Needed: a mount for the gearmotor that swings a show figure's arms, on the side of its welded steel trunk frame. Positions are in mm from the motor shaft's axis, forward and up.

- Frame: two level 30 mm square tubes with flush outer faces, one from 122.8 to 152.8 above the axis, one from 97.2 to 127.2 below. There is no upright here, so the mount also ties them.
- The motor sits inside, its face in the plane of the tubes' outer faces. M6 threads at (33.9, 14.4), (-14.4, 33.9), (-33.9, -14.4), (14.4, -33.9), 12 deep; shaft 12 mm.
- The crank turns 9 mm outside the motor's face.
- A switch carrier is screwed on from outside with two M5 at (18.1, 49.3) and (6.1, 50.3).
- A stalled motor puts 950 N on the crank, along a line 20° from level, 28 mm outside its face.
- 30 a year.

A single flat strip does both jobs. It is 84 mm wide and 260 mm high, and laps each tube by 20 mm for welding. The outermost motor hole ends 37 mm from the axis, which leaves about 5 mm of plate beside it.

Thickness is held down by the crank, which passes 9 mm from the motor's face. At 4 mm there is 5 mm of air. The stalled crank twists the strip with about 25 N m, shared by its two ends. Beside the 24 mm shaft hole, 60 mm of width remains: 3 x 12,500 / (60 x 4²) = 39 MPa. The slope of the pull adds about 28 MPa of bending, and both together are low for S235.

All holes are laser-cut in one setting, so motor and switch keep their places to each other. The motor's are 6.6 mm clearance holes. Only the two M5 threads are added on the drill press, because the switch carrier must come off from outside.

The model, in build123d:

```python
"""Arm motor plate.

x points forward and y up from the middle of the plate, which lies 12.8 above the motor shaft's axis; z = 0 is the face against motor and tubes, and z points outward."""

import math
from collections import namedtuple
from build123d import *

HIP_Z = 1260
TURN_X = 900
NOD = (100, 1035.5)
JAW = (700, 1090)
EYE_Y = 102
SHOULDER = (750, 905)
TAIL_X = -300
BASE_TUBE = (50, 3)
POST_TUBE = (60, 2.5)
TRUSS_TUBE = (30, 2)
THICK = 6
THIN = 4
CLEAR = {3: 3.4, 5: 5.5, 6: 6.6, 8: 9, 10: 11, 14: 15.5}  # clearance holes
SOLE_T = 12
FOOT_T = 8
SOLE_Z = THICK + BASE_TUBE[0]
POST_Z = (SOLE_Z + SOLE_T + FOOT_T, HIP_Z - POST_TUBE[0] / 2)
LOWER_Z = 965
UPPER_Z = POST_Z[1] - TRUSS_TUBE[0] / 2
PADDLE_HINGE = (222, 1335)
PADDLE_LEVER = 192
RodEnd = namedtuple("RodEnd", "width eye head ball reach tapped neck flats collar spacer spacer_d")
ROD_ENDS = {3: RodEnd(6, 4.5, 12, 7.94, 21, 10, 6.5, 7, 3, 4, 6), 8: RodEnd(12, 9, 22, 15.88, 36, 16, 12.5, 14, 5, 3, 12), 10: RodEnd(14, 10.5, 26, 19.05, 43, 20, 15, 17, 6.5, 5, 14)}
Gearmotor = namedtuple("Gearmotor", "length width height end can can_length offset shaft out key holes screw deep crank_t hub_r boss")
LARGE = Gearmotor(100, 84, 60, 42, 63, 115, 22, 14, 19, 5, (64, 64), 6, 12, 10, 19, 8)
SMALL = Gearmotor(80, 70, 50, 35, 56, 90, 18, 12, 19, 4, (52, 52), 6, 12, 10, 17, 0)
MICRO = Gearmotor(46, 32, 25, 14.5, 24.4, 31, 0, 6, 18.5, 0, (18, 22), 3, 5, 6, 8, 0)
SWITCH_HOLES = [(-11.1, 5.15), (11.1, -5.15)]
LEAF_ROOT, LEAF_CLICK, OVERTRAVEL = (-13, 8.9), (12, 10.4), 0.8  # the crank comes from the lever's root and presses it on past its click, to 0.5 short of its stop
PACKER_SCREWS = [(-2, -16), (10, -16)]


def polar(radius, angle, about=(0, 0)):
    return (about[0] + radius * math.cos(math.radians(angle)), about[1] + radius * math.sin(math.radians(angle)))


def heading(a, b):
    return math.degrees(math.atan2(b[1] - a[1], b[0] - a[0]))


def meet(a, radius_a, b, radius_b, side=1):
    """Where two circles cross, to the left of the line from a to b, or with side -1 to its right."""
    d = math.dist(a, b)
    return polar(radius_a, heading(a, b) + side * math.degrees(math.acos((d * d + radius_a ** 2 - radius_b ** 2) / (2 * d * radius_a))), a)


def less(point, origin):
    return (point[0] - origin[0], point[1] - origin[1])


def spot(place, point):
    return tuple((place * Pos(*point)).position)[:2]


class Drive:
    """A crank and rocker, laid out on the motor's mounting face. Unless its centre is given, the crank stands in line with the two ends of the lever's swing, so both strokes take the same time.

    The crank turns the way of sense. At the angle rest it clicks its switch, so the figure parks in the pose that this layout is worked out for, with its skin unstrained."""

    def __init__(self, motor, bolt, pivot, lever, angle, throw, rod, side, motor_turn, rest, sense=1, centre=None):
        self.motor, self.bolt, self.pivot, self.lever, self.throw, self.rod = motor, bolt, pivot, lever, throw, rod
        self.centre = centre or polar(rod, angle + 90 * side, polar(math.sqrt(lever ** 2 - throw ** 2), angle, pivot))
        self.crank_pin = polar(throw, rest, self.centre)
        self.pin = meet(pivot, lever, self.crank_pin, rod, -side)
        self.angle = heading(pivot, self.pin)
        self.motor_at = Pos(*self.centre) * Rot(0, 0, motor_turn + 180)
        slope = math.radians(heading(LEAF_ROOT, LEAF_CLICK))
        turn = rest + sense * math.degrees(math.acos(math.cos(slope) * (1 - OVERTRAVEL / throw)) - slope)
        reach = throw + ROD_ENDS[bolt].head / 2 + LEAF_CLICK[1] - OVERTRAVEL
        self.switch_at = Pos(*polar(reach, turn, self.centre)) * Rot(0, 0, turn + 90) * Rot(0, 90 - 90 * sense, 0) * Pos(-LEAF_CLICK[0], 0)
        self.motor_screws = [spot(self.motor_at, p) for p in corners(*motor.holes)]
        self.switch_screws, self.packer_screws = ([spot(self.switch_at, p) for p in holes] for holes in (SWITCH_HOLES, PACKER_SCREWS))

    def stacked(self, z, thickness):
        """The place of packer or switch, which are turned over for a crank that runs clockwise."""
        return Pos(0, 0, z + thickness / 2) * self.switch_at * Pos(0, 0, -thickness / 2)

    def holes(self, origin):
        """What the motor and its rest switch need in their plate."""
        spots = [(self.centre, 2 * self.motor.shaft + self.motor.boss / 2), *[(p, CLEAR[self.motor.screw]) for p in self.motor_screws], *[(p, 5) for p in self.packer_screws]]
        return [(less(p, origin), d) for p, d in spots]


def corners(length, width):
    return [(x * length / 2, y * width / 2) for x, y in ((-1, -1), (1, -1), (1, 1), (-1, 1))]


BREATH = {side: Drive(SMALL, 8, (side * PADDLE_HINGE[0], PADDLE_HINGE[1]), lever=PADDLE_LEVER, angle=90 + 90 * side, throw=14, rod=115, side=-side,
                      motor_turn=-90, rest=90, centre=(0, 1445)) for side in (1, -1)}
LIDS = {side: Drive(MICRO, 3, (-side * EYE_Y, 0), lever=19.5, angle=-90 * side, throw=10, rod=100, side=1, motor_turn=-90, rest=236, centre=(0, 0)) for side in (-1, 1)}
DRIVES = {"Turn": Drive(LARGE, 10, (TURN_X, 0), lever=150, angle=125, throw=64, rod=195, side=1, motor_turn=180, rest=119),
          "Nod": Drive(LARGE, 10, NOD, lever=200, angle=80, throw=43, rod=195, side=-1, motor_turn=13, rest=252.5),
          "Jaw": Drive(SMALL, 8, JAW, lever=100, angle=121, throw=26, rod=150, side=-1, motor_turn=-40, rest=132.5),
          "Lid": LIDS[-1],
          "Arm": Drive(SMALL, 8, SHOULDER, lever=79, angle=70, throw=14, rod=290, side=1, motor_turn=158, rest=69),
          "Breath": BREATH[1],
          "Tail": Drive(LARGE, 10, (TAIL_X, 0), lever=150, angle=-48, throw=52, rod=160, side=1, motor_turn=0, rest=-54, sense=-1)}


def plate(outline, thickness, holes=(), windows=(), radius=5):
    """Plate from z = 0 up, with rounded corners; holes: centre and diameter; windows: outline and corner radius."""
    with BuildPart() as part:
        with BuildSketch():
            for points, r, mode in [(outline, radius, Mode.ADD), *[(*window, Mode.SUBTRACT) for window in windows]]:
                with BuildLine():
                    FilletPolyline(points, radius=r, close=True)
                make_face(mode=mode)
            for centre, d in holes:
                with Locations(centre):
                    Circle(d / 2, mode=Mode.SUBTRACT)
        extrude(amount=thickness, dir=(0, 0, 1))
    return part.part


def both_sides(half):
    """An outline that is symmetric about x, from its half at +y."""
    return [*half, *[(x, -y) for x, y in reversed(half)]]


def lever(length, bore, bolt):
    root, tip = bore / 2 + 11, 1.5 * bolt
    return plate(both_sides([(length + tip, tip), (0, root + 2), (-root, root)]), THICK, [((0, 0), bore + 0.2), ((length, 0), bolt)], radius=10)


drive = DRIVES["Arm"]

result = plate(corners(84, UPPER_Z - LOWER_Z + 10), THIN, drive.holes((drive.centre[0], (UPPER_Z + LOWER_Z) / 2)))
```
